- Closes the open side of a sheet-metal housing over a tool drive, and gives access to what lies inside.
- Datum: the housing's lower rear outer corner.
- Housing: 323 mm long, 100 mm high, 72 mm wide, in 1.52 mm steel. Its top and both ends are there already, with bends of 3 mm outer radius.
- A deck inside has M4 threads in its edge, 4.8 mm up, at 50 and 275 mm from the rear. The deck shifts by up to 4 mm lengthwise when a belt is tightened.
- A fitter must reach an ejector's tubes and plug, 165 to 255 mm from the rear, and screws on the deck from 26 to 260 mm.
- The access opening gets a removable cover that nobody can hold a nut behind.
- Oil mist and dust; 150 a year.

Folding this side from the housing's own sheet would mean a last bend with the opposite wall already standing 100 mm high and only 72 mm away. A separate flat panel, welded in, avoids that. It is laser-cut from the same 1.52 mm steel, so both weld evenly.

The panel is 320 × 98.5 mm. It fits between the end walls with 0.1 mm at each end, and its upper corners are rounded to follow the bends.

Access matters more than stiffness here, so the opening takes nearly half of the panel: 279 × 55 mm, from 22 to 301 mm from the rear. Some 20 mm of sheet remains at the ends and 25 mm below. Corners of 5 mm radius keep cracks from starting.

Four clinch nuts, 7 mm above and below the opening, take the cover's M4 screws. Two slots, 4.5 mm wide with 4 mm between their end centres, let the deck's side screws follow the belt's adjustment.

CAD program (build123d, mm):

```python
"""Housing side. The origin is the middle of the housing's upper rear edge, y runs to the front and z up; the brief's datum lies at (-36, 0, -100)."""

import functools
from typing import NamedTuple
from build123d import *

PX = (1, 0, 0)
SIDES = (-1, 1)
COVER_T = 1.52
RIB_T = 9.53
FIT = 0.1  # gap of pieces that are set into each other
CLEAR = {3: 3.4, 4: 4.5, 5: 5.5, 6: 6.6, 8: 9, 10: 11, 12: 13.5, 14: 15.5, 16: 17.5}
CLINCH_NUT = {3: (4.2, 6.3, 1.5), 4: (5.4, 7.9, 2), 5: (6.4, 8.7, 2)}
DRILL_POINT = 0.3  # height of a 118 degree point, in diameters
BELT_TAKE_UP = 8
BEAM_Z = 1056
RISER_Z = 86
RISER_T = RIB_T
ARM_W = 72
ARM_H = 45
HOUSING_REAR = -365
HOUSING_FRONT = -42
HOUSING_H = 100
HOUSING_SCREW_YS = (-315, -90)
HATCH_YS = (-343, -64)
HATCH_ZS = (25, 80)
ARM_Z = BEAM_Z + RISER_Z + RISER_T
DECK_Z = ARM_Z + ARM_H


class Bore(NamedTuple):
    """A drilled hole. thread: its tapped length; sink: a countersink's diameter; head and seat: a counterbore's diameter and depth."""

    at: tuple
    along: tuple
    d: float
    depth: float
    through: bool = True
    tap: int = 0
    thread: float = 0
    sink: float = 0
    head: float = 0
    seat: float = 0
    ream: bool = False


def on_x(x, points):
    return [(x, y, z) for y, z in points]


def grid(us, vs):
    return [(u, v) for u in us for v in vs]


def plain(d, points, along, depth, through=True):
    return [Bore(p, along, d, depth, through) for p in points]


def clinched(m, points, along, depth):
    return plain(CLINCH_NUT[m][0], points, along, depth)


def about(origin, bores):
    """The bores in the coordinates of a piece whose origin lies there."""
    return [b._replace(at=tuple(u - v for u, v in zip(b.at, origin))) for b in bores]


def facing(at, way, x_way=None):
    """The place of a piece whose z axis points that way."""
    return Location(Plane(at, x_dir=x_way, z_dir=way))


def turned(profile):
    """A body of revolution about z, from (diameter, z) corners."""
    with BuildPart() as body:
        with BuildSketch(Plane.XZ):
            Polygon(*[(d / 2, z) for d, z in profile], align=None)
        revolve(axis=Axis.Z)
    return body.part


@functools.cache
def bore_room(bore):
    mouth = [(bore.d, 0)]
    if bore.sink:
        mouth = [(bore.sink, 0), (bore.d, (bore.sink - bore.d) / 2)]
    if bore.head:
        mouth = [(bore.head, 0), (bore.head, bore.seat), (bore.d, bore.seat)]
    if bore.tap and bore.thread < bore.depth:
        mouth = [(bore.tap, 0), (bore.tap, bore.thread), (bore.d, bore.thread)]
    elif bore.tap:
        return turned([(0, 0), (bore.tap, 0), (bore.tap, bore.depth), (0, bore.depth)])
    return turned([(0, 0), *mouth, (bore.d, bore.depth), (0, bore.depth + (0 if bore.through else DRILL_POINT * bore.d))])


def drill(bores):
    kinds = {}
    for bore in bores:
        kinds.setdefault(bore._replace(at=None, along=None), []).append(facing(bore.at, bore.along))
    for kind, places in kinds.items():
        with Locations(*places):
            add(bore_room(kind), mode=Mode.SUBTRACT)


def rectangle(us, vs, radius=0, mode=Mode.ADD):
    with Locations((sum(us) / 2, sum(vs) / 2)):
        if radius:
            RectangleRounded(abs(us[1] - us[0]), abs(vs[1] - vs[0]), radius, mode=mode)
        else:
            Rectangle(abs(us[1] - us[0]), abs(vs[1] - vs[0]), mode=mode)


HOUSING_SCREWS = grid(HOUSING_SCREW_YS, [DECK_Z + RIB_T / 2])
HATCH_SCREWS = grid(HOUSING_SCREW_YS, [DECK_Z + z + s * 7 for s, z in zip(SIDES, HATCH_ZS)])
HOUSING_AT = (0, HOUSING_REAR, DECK_Z + HOUSING_H)


def housing_slots(x):
    """The deck's screws follow the belt's take-up in these."""
    with BuildSketch(Plane.YZ.offset(x)) as slots:
        with Locations(*[(y - HOUSING_REAR, z - HOUSING_AT[2]) for y, z in HOUSING_SCREWS]):
            SlotCenterToCenter(BELT_TAKE_UP / 2, CLEAR[4])
    return slots.sketch


HATCH_NUT_HOLES = about(HOUSING_AT, clinched(4, on_x(-ARM_W / 2, HATCH_SCREWS), PX, COVER_T))


def hatch_outline(lap, mode):
    (y0, y1), (z0, z1) = HATCH_YS, HATCH_ZS
    rectangle((y0 - lap - HOUSING_REAR, y1 + lap - HOUSING_REAR), (z0 - lap - HOUSING_H, z1 + lap - HOUSING_H), 5, mode)


with BuildPart() as side:
    with BuildSketch(Plane.YZ.offset(-ARM_W / 2)) as outline:
        rectangle((COVER_T + FIT, HOUSING_FRONT - HOUSING_REAR - COVER_T - FIT), (-HOUSING_H, -COVER_T))
        fillet(outline.vertices().group_by(Axis.Y)[-1], COVER_T)
        hatch_outline(0, Mode.SUBTRACT)
    extrude(amount=COVER_T)
    extrude(housing_slots(-ARM_W / 2), amount=COVER_T, mode=Mode.SUBTRACT)
    drill(HATCH_NUT_HOLES)

result = side.part
```
